Under a lifter's main beam hang crosswise arms, each with a suction pad toward either end. The pads' holders slide along the arm by hand.

Positions are from the arm's middle:
- A steel plate, 150 mm along the arm, joins its top to the beam.
- Each holder is 80 mm long and has a 51.2 mm square bore.
- Holder centres may go out to 425 mm on both sides, and in to 230 mm at the front and 175 mm at the rear. They must stop there. The outer stops are fitted after the holders.
- Each pad pulls down with 1,962 N, 48 mm to one side of the arm.
- The surface must stand the sliding without paint to scrape off.

500 a year.

A holder with a square bore wants square tube: 50 x 50 x 4, which leaves 1.2 mm for the section's own variation. With a pad fully out, 1,962 N acts 350 mm from the joining plate's edge. That is 687 N·m on about 9,830 mm³, or 70 MPa, well within S355. The closed section also takes the twist from the 48 mm offset. Zinc plating gives the sliding surface.

The tube is sawn to 1,000 mm. Stops are screws with 10 mm heads. The outer ones go through 6.4 mm holes in the top at 470 mm, 30 mm from the ends, where a nut can be held inside. The inner ones are at 185 mm front and 130 mm rear, too deep for that. There the underside has 9 mm holes for rivet nuts, set from outside.

CAD program (CadQuery, mm):

```python
"""Crossarm."""

import cadquery as cq

ARM = (50, 50, 4, 6)
ARM_L = 1000
TIP_STOP_Y = 470
INNER_STOP_YS = (-185, 130)
RIVET_NUT_D = 9

w, h, wall, r = ARM

bore = (
    cq.Workplane("YZ")
    .rect(w - 2 * wall, h - 2 * wall)
    .extrude(ARM_L / 2, both=True)
    .edges("|X")
    .fillet(r - wall)
)

result = (
    cq.Workplane("YZ")
    .rect(w, h)
    .extrude(ARM_L / 2, both=True)
    .edges("|X")
    .fillet(r)
    .cut(bore)
    .copyWorkplane(cq.Workplane("XY", origin=(0, 0, h / 2)))
    .pushPoints([(-TIP_STOP_Y, 0), (TIP_STOP_Y, 0)])
    .circle(6.4 / 2)
    .cutBlind(-9)
    .copyWorkplane(cq.Workplane("XY", origin=(0, 0, -h / 2)))
    .pushPoints([(y, 0) for y in INNER_STOP_YS])
    .circle(RIVET_NUT_D / 2)
    .cutBlind(10)
)
```
